- Guides one end of the levelling mechanism under a wide keycap, and holds its wire.
- Datum: the cap stem's centre, on the top face of the plate; the wire lies in front.
- Plate: 1.5 mm thick. Opening 6.75 mm wide, from 6.75 in front to 5.55 behind. A notch in the middle of its front edge, 3 mm wide and 1.2 mm deep, clears the wire's arm. The circuit board lies 5 mm below datum.
- Slider: 4.3 wide, 5.6 deep, top 6.6 above datum, travels 4 mm down. Toes at its foot reach 3.7 in front, their tops 0.9 above datum. They must stop it when the cap is pulled.
- Wire: 1.6 mm, turning about an axis 8.6 in front and 3.2 below. Its arm swings from 27° to 3° above level, in the middle of the housing.
- Cap boss: up to 5.8 mm across, coming down to 2.6 above datum.
- Pull: 15 N upward through the slider.
- Goes in and comes out without tools beyond a fingertip or tweezers.
- 600,000 a year.

The housing has to snap into the plate and snap round a wire, so I mould it in nylon, which stands a few per cent of strain. A nose tucks under the plate's front edge, and a latch at the rear catches 0.55 mm under the other. The latch is 0.8 mm thick and 6.15 mm long; going in, it strains 1.5 x 0.8 x 0.55 / 6.15² = 1.7%.

The clip's mouth is about 1.1 mm wide for a 1.6 mm wire, so it must open by 0.5 mm. Once the board is on, plate and board leave the jaws only 0.2 mm, and the wire cannot escape.

The guide has 0.3 mm of play and widens downward, so one side core forms it from below. A pocket roof 1.2 mm above the plate stops the slider's toes. The side walls are cut away 4 mm wide to let the cap's boss pass. Latch and clip lie along the main pull, with the mould parted on the middle plane.

CAD program (CadQuery, mm):

```python
"""Stabiliser housing."""

import math

import cadquery as cq

TRAVEL = 4
RIB_DRAFT = 0.6
PLATE_T = 1.5
SWITCH_H = 6.6
CUTOUT_FRONT = -6.75
CUTOUT_REAR = 5.55
HOUSING_W, HOUSING_D, HOUSING_TOP, HOUSING_BOTTOM, HEEL_Z = 6.6, 7.4, 5.6, -4.85, -1
SLIDER_W = 4.3
SLIDER_D = 5.6
SLIDER_PLAY = 0.3
TOE = 0.9
STOP_Z = 1.2
LATCH_T, LATCH_L, BARB, HOOK_PLAY, BRIDGE_T, LEDGE_W, LEDGE_T = 0.8, 1.6, 0.6, 0.05, 1, 0.65, 0.9
WIRE_D = 1.6
WIRE_BEND = 1.6
CLIP_PLAY = 0.08
CLIP_L, CLIP_LIPS = 3.8, (150, 230)  # the jaws' length, and the angles of their lips round the wire
PIVOT_Y = -8.6
PIVOT_Z = -3.2
NOSE_Y = -9.6


def housing_core():
    """The room for the slider's toes, the slot that the wire's arm swings in, and the slider's guide; all widen downward."""
    depth = 30
    bottom = HOUSING_TOP - depth
    spread = 2 * depth * math.tan(math.radians(RIB_DRAFT))

    def tapered(width, length, y, top):
        # width and length are those at the housing's top
        return (
            cq.Workplane("XY", origin=(0, y, bottom))
            .rect(width + spread, length + spread)
            .extrude(top - bottom, taper=RIB_DRAFT)
        )

    toe_l = SLIDER_D / 2 + TOE + SLIDER_PLAY
    slot_l = 1 - NOSE_Y
    toes = tapered(SLIDER_W + SLIDER_PLAY, toe_l, -toe_l / 2, STOP_Z)
    slot = tapered(2 * WIRE_BEND, slot_l, -slot_l / 2, STOP_Z)
    guide = tapered(SLIDER_W + SLIDER_PLAY, SLIDER_D + SLIDER_PLAY, 0, HOUSING_TOP)
    return toes.union(slot).union(guide)


half, hook = HOUSING_D / 2, -PLATE_T - HOOK_PLAY
front, rear = CUTOUT_FRONT + 0.05, CUTOUT_REAR - 0.05

# the nose tucks under the plate up to the heel; the latch at the rear snaps under it
housing = (
    cq.Workplane("YZ")
    .polyline([
        (NOSE_Y, HOUSING_BOTTOM), (half, HOUSING_BOTTOM), (half, hook), (rear - LATCH_T, hook),
        (rear - 0.6, hook - LATCH_L), (rear - 0.1, hook - LATCH_L), (rear + BARB, hook - 0.3), (rear + BARB, hook), (rear, hook),
        (rear, HOUSING_TOP), (-half, HOUSING_TOP), (-half, 1), (front, HEEL_Z), (front, hook), (NOSE_Y, hook),
    ])
    .close()
    .extrude(HOUSING_W / 2, both=True)
)

# a round-ended slit frees the latch's arm, which is squeezed above the plate to release it
slit = rear - LATCH_T - half
slit_h = HOUSING_TOP - HOUSING_BOTTOM
housing = housing.cut(
    cq.Workplane("YZ", origin=(0, half + slit / 2, HOUSING_TOP - BRIDGE_T - slit_h / 2))
    .rect(slit, slit_h)
    .extrude(HOUSING_W, both=True)
    .edges("|X")
    .fillet(0.45 * slit)
)

# wire clip: between plate and board, its jaws can't open far enough to let go
pivot = cq.Workplane("YZ", origin=(0, PIVOT_Y, PIVOT_Z))
housing = (
    housing
    .cut(pivot.circle((WIRE_D + CLIP_PLAY) / 2).extrude(HOUSING_W, both=True))
    .cut(pivot.center(CLIP_L / 2, 0).rect(CLIP_L, 1).extrude(HOUSING_W, both=True))
    .cut(
        pivot.polyline(
            [(0, 0)]
            + [(CLIP_L * math.cos(math.radians(a)), CLIP_L * math.sin(math.radians(a))) for a in CLIP_LIPS]
        )
        .close()
        .extrude(HOUSING_W, both=True)
    )
)

# room for the cap's boss
housing = housing.cut(
    cq.Workplane("YZ", origin=(0, 0, SWITCH_H - TRAVEL - 0.3 + TRAVEL / 2))
    .rect(4, TRAVEL)
    .extrude(HOUSING_W, both=True)
    .edges("|X")
    .fillet(0.6)
)

# ledges that rest on the plate
housing = housing.union(
    cq.Workplane("XY").rect(HOUSING_W + 2 * LEDGE_W, HOUSING_D - 1).extrude(LEDGE_T)
)

result = housing.cut(housing_core())
```
